Base plate of a 32-cup take-out tool; a robot holds it by the middle. Datum: plate centre, x across, y along, mm.
- Robot side: M5 screws at (±22, ±48), two diagonal ones with 6 mm shoulders; 6 mm centre pin.
- Behind: threaded block 85 × 112, M6 at (±34.5, ±36), 4 mm dowel at (35, 50).
- Behind, at x = ±68: rails 42 × 424. From each rail's centre, M3 at (±17.25; ±66, ±106, ±186), 3 mm dowels at ±(17.25, 146). Lids 27 × 422, R6, reach the rails from the robot side.
- Behind: 12 mm square posts, 8 mm spigots, at (±13.5, 267), (±54, −267); M6 screws in 15.8 mm inserts.
- In front: sensor bank, M5 from behind at (0, −231), (0, −255); M3 at (±50.75, −124). Fibres cross between the rails.
- Loads: 175 N toward the robot on each rail; 55 N from the bank.
- Five a year.

One plate keeps all these positions in one setting-out, so I mill it from 8 mm 6061-T6 and anodise it.

- **Windows:** two, 94 × 165 mm, let the fibres through and leave a 112 mm middle for the block.
- **Lid slots:** 27.2 × 422.2 mm, so the plate itself locates the lids. They leave strips 7.4 mm wide, which take the rails' M3 threads, 5.3 mm deep and blind.
- **Posts:** a 1 mm groove, 12.1 mm wide, stops each post turning on its single screw. The 16 mm insert seats are 4 mm deep.
- **Block screws:** seats 3.5 mm deep sink the heads below the robot face.
- **Weight:** pockets 6 mm deep from behind leave a 2 mm skin in the ends and the middle.

The worst section runs through the block-screw seats and the pockets, where 48 mm of full thickness remains: 175 N × 37 mm / 512 mm³ = 13 MPa.

CAD program (FreeCAD, mm):

```python
"""Frame."""

import FreeCAD as App
import Part
from FreeCAD import Vector

SIDES = (-1, 1)
EDGE = 0.4  # edge break and lead-in
SEAT_LEAD = 0.3  # lead-in of dowel, pin and shoulder-screw holes and of post grooves
CLEARANCE = {3: 3.4, 4: 4.5, 5: 5.5, 6: 6.6}
PITCH = {3: 0.5, 4: 0.7, 5: 0.8, 6: 1.0}
FRAME_L = 600
FRAME_T = 8
MID = FRAME_L / 2
RAIL_X = 68
RAIL_W = 42
LEG_IN, LEG_OUT = RAIL_X - RAIL_W / 2, RAIL_X + RAIL_W / 2
TIP_W = 122
SHOULDER_ROW = 223
MIDDLE_L = 112
WINDOW_END, WINDOW_R = 221, 3.5
END_HOLE_D, END_HOLE_X, END_HOLE_ROW = 26, 47, 254
WIRE_HOLE_D, WIRE_HOLE_X, WIRE_HOLE_ROW = 1.5, 44, 224
RELIEF_DEPTH, RELIEF_R = 6, 7  # pockets that lighten the plate from behind
RELIEFS = [(60, 30, [(0, 242)]), (60, 30, [(-40, -242), (40, -242)]), (112, 18, [(0, 286), (0, -286)]), (73, 18, [(0, 15), (0, -15)])]
ROBOT_HOLES = [(x, y) for x in (-22, 22) for y in (-48, 48)]
FITTED_HOLES, PLAIN_HOLES = ROBOT_HOLES[::3], ROBOT_HOLES[1:3]
FITTED_D = 6  # H7
PIN_D = 6
DOWEL_PLAY = 0.05
REAMER_ROOM = 0.6
BLOCK_SCREWS = [(x, y) for x in (-34.5, 34.5) for y in (-36, 36)]
BLOCK_SEAT_D = 16
BLOCK_SEAT_DEPTH = 3.5
BLOCK_DOWEL = (35, 50)  # it keeps the block's threads in line with the frame's holes
POST_ROW = 267
POSTS = [(-13.5, POST_ROW), (13.5, POST_ROW), (-54, -POST_ROW), (54, -POST_ROW)]
POST_W = 12
POST_GROOVE, POST_PLAY = 1, 0.1  # a groove keeps each post square
POST_GROOVE_END, POST_GROOVE_R = 4, 3.5  # it ends just past its pair of posts, inside the plate
POST_GROOVES = [(2 * (x + POST_GROOVE_END) + POST_W, row) for x, row in POSTS if x > 0]  # length, row
SPIGOT_D = 8
SPIGOT_SEAT = 1.7
POST_Y = FRAME_T - POST_GROOVE
INSERT_SEAT_D = 16
INSERT_SEAT_DEPTH = 4
LID_W, LID_L, LID_R = 27, 422, 6
LID_PLAY = 0.1
FIXING_X, FIXING_ROWS, FIXING_THREAD = 17.25, (-186, -106, -66, 66, 106, 186), 5.3
RAIL_DOWEL_D = 3
RAIL_DOWEL_ROW = 146
RAIL_DOWEL_DEPTH = 4.2
DOWEL_D = 4
DOWEL_DEPTH = 5.2
FOOT_SCREWS_Z = (45, 69)
BRIDGE_Z = 176
LUG_X = RAIL_X - FIXING_X
LUG_SCREW = 3
DOWN = (0, Vector(0, 0, -1))  # start height and direction of a hole from the top


def on_both_legs(points):
    return [(s * RAIL_X + x, y) for s in SIDES for x, y in points]


FIXINGS = [(s * FIXING_X, row) for row in FIXING_ROWS for s in SIDES]
RAIL_DOWELS = [(s * FIXING_X, s * RAIL_DOWEL_ROW) for s in SIDES]
BRIDGE_HOLES = [(s * LUG_X, BRIDGE_Z - MID) for s in SIDES]
FOOT_HOLES = [(0, z - MID) for z in FOOT_SCREWS_Z]


def bore(plate, points, d, depth, side=DOWN):
    """A hole into the plate from each point."""
    z, direction = side
    return plate.cut([Part.makeCylinder(d / 2, depth, Vector(x, y, z), direction) for x, y in points])


def from_behind(thickness):
    """Start height and direction of a hole from the underside of a plate whose top is z = 0."""
    return -thickness, Vector(0, 0, 1)


def drilled_depth(size, thread):
    return thread + 1.5 * PITCH[size]


def blind_thread(plate, points, size, thread, side=DOWN):
    plate = bore(plate, points, size, thread, side)
    return bore(plate, points, size - PITCH[size], drilled_depth(size, thread), side)


def countersink(plate, points, d, side=DOWN):
    z, direction = side
    return plate.cut([Part.makeCone(d / 2, 0, d / 2, Vector(x, y, z), direction) for x, y in points])


def dowel_seat(plate, points, d, depth, side=DOWN):
    """A blind hole that a dowel slips into."""
    plate = bore(plate, points, d + DOWEL_PLAY, depth, side)
    plate = bore(plate, points, d - 0.1, depth + REAMER_ROOM, side)
    return countersink(plate, points, d + DOWEL_PLAY + 2 * SEAT_LEAD, side)


def pocket(plate, points, w, h, r, depth):
    """A pocket with round corners, from the underside, centred on each point."""
    tools = []
    for x, y in points:
        box = Part.makeBox(w, h, depth, Vector(x - w / 2, y - h / 2, -FRAME_T))
        tools.append(box.makeFillet(r, [e for e in box.Edges if e.BoundBox.ZLength > depth / 2]))
    return plate.cut(tools)


def edges_at(plate, z):
    return [e for e in plate.Edges if abs(e.CenterOfMass.z - z) < 1e-4]


def break_edges(plate):
    """Chamfers every edge that the two faces of a plate have so far."""
    return plate.makeChamfer(EDGE, edges_at(plate, -FRAME_T) + edges_at(plate, 0))


def frame_outline():
    half = [(TIP_W / 2, -MID), (LEG_OUT, -SHOULDER_ROW), (LEG_OUT, SHOULDER_ROW), (TIP_W / 2, MID)]
    return half + [(-x, y) for x, y in reversed(half)]


WINDOW_L = WINDOW_END - MIDDLE_L / 2
WINDOWS = [(0, s * (WINDOW_END - WINDOW_L / 2)) for s in SIDES]
END_HOLES = [(s * END_HOLE_X, END_HOLE_ROW) for s in SIDES]
WIRE_HOLES = [(s * WIRE_HOLE_X, WIRE_HOLE_ROW) for s in SIDES]

outline = [Vector(x, y, -FRAME_T) for x, y in frame_outline()]
frame = Part.Face(Part.makePolygon(outline + outline[:1])).extrude(Vector(0, 0, FRAME_T))
frame = pocket(frame, WINDOWS, 2 * LEG_IN, WINDOW_L, WINDOW_R, FRAME_T)
frame = pocket(frame, on_both_legs([(0, 0)]), LID_W + 2 * LID_PLAY, LID_L + 2 * LID_PLAY, LID_R, FRAME_T)
frame = bore(frame, END_HOLES, END_HOLE_D, FRAME_T)
for w, h, places in RELIEFS:
    frame = pocket(frame, places, w, h, RELIEF_R, RELIEF_DEPTH)
frame = bore(frame, POSTS, INSERT_SEAT_D, INSERT_SEAT_DEPTH)
frame = bore(frame, BLOCK_SCREWS, BLOCK_SEAT_D, BLOCK_SEAT_DEPTH)
frame = break_edges(frame)

frame = bore(frame, WIRE_HOLES, WIRE_HOLE_D, FRAME_T)
frame = bore(frame, POSTS + BLOCK_SCREWS, CLEARANCE[6], FRAME_T)
frame = bore(frame, PLAIN_HOLES + FOOT_HOLES, CLEARANCE[5], FRAME_T)
frame = bore(frame, FITTED_HOLES, FITTED_D, FRAME_T)
frame = countersink(frame, FITTED_HOLES, FITTED_D + 2 * SEAT_LEAD)
frame = bore(frame, BRIDGE_HOLES, LUG_SCREW, FRAME_T)
frame = bore(frame, [(0, 0)], PIN_D + DOWEL_PLAY, FRAME_T)

behind = from_behind(FRAME_T)
frame = countersink(frame, [(0, 0)], PIN_D + 2 * SEAT_LEAD, behind)
frame = blind_thread(frame, on_both_legs(FIXINGS), 3, FIXING_THREAD, behind)
frame = dowel_seat(frame, on_both_legs(RAIL_DOWELS), RAIL_DOWEL_D, RAIL_DOWEL_DEPTH, behind)
frame = dowel_seat(frame, [BLOCK_DOWEL], DOWEL_D, DOWEL_DEPTH, behind)

for length, row in POST_GROOVES:
    frame = pocket(frame, [(0, row)], length, POST_W + POST_PLAY, POST_GROOVE_R, POST_GROOVE)
groove_edges = [
    e
    for e in edges_at(frame, -FRAME_T)
    for length, row in POST_GROOVES
    if abs(e.CenterOfMass.x) < length / 2 + 0.1 and abs(e.CenterOfMass.y - row) < (POST_W + POST_PLAY) / 2 + 0.1
]
frame = frame.makeChamfer(SEAT_LEAD, groove_edges)
frame = bore(frame, POSTS, SPIGOT_D + DOWEL_PLAY, SPIGOT_SEAT, from_behind(POST_Y))

result = frame
Part.show(result)
```
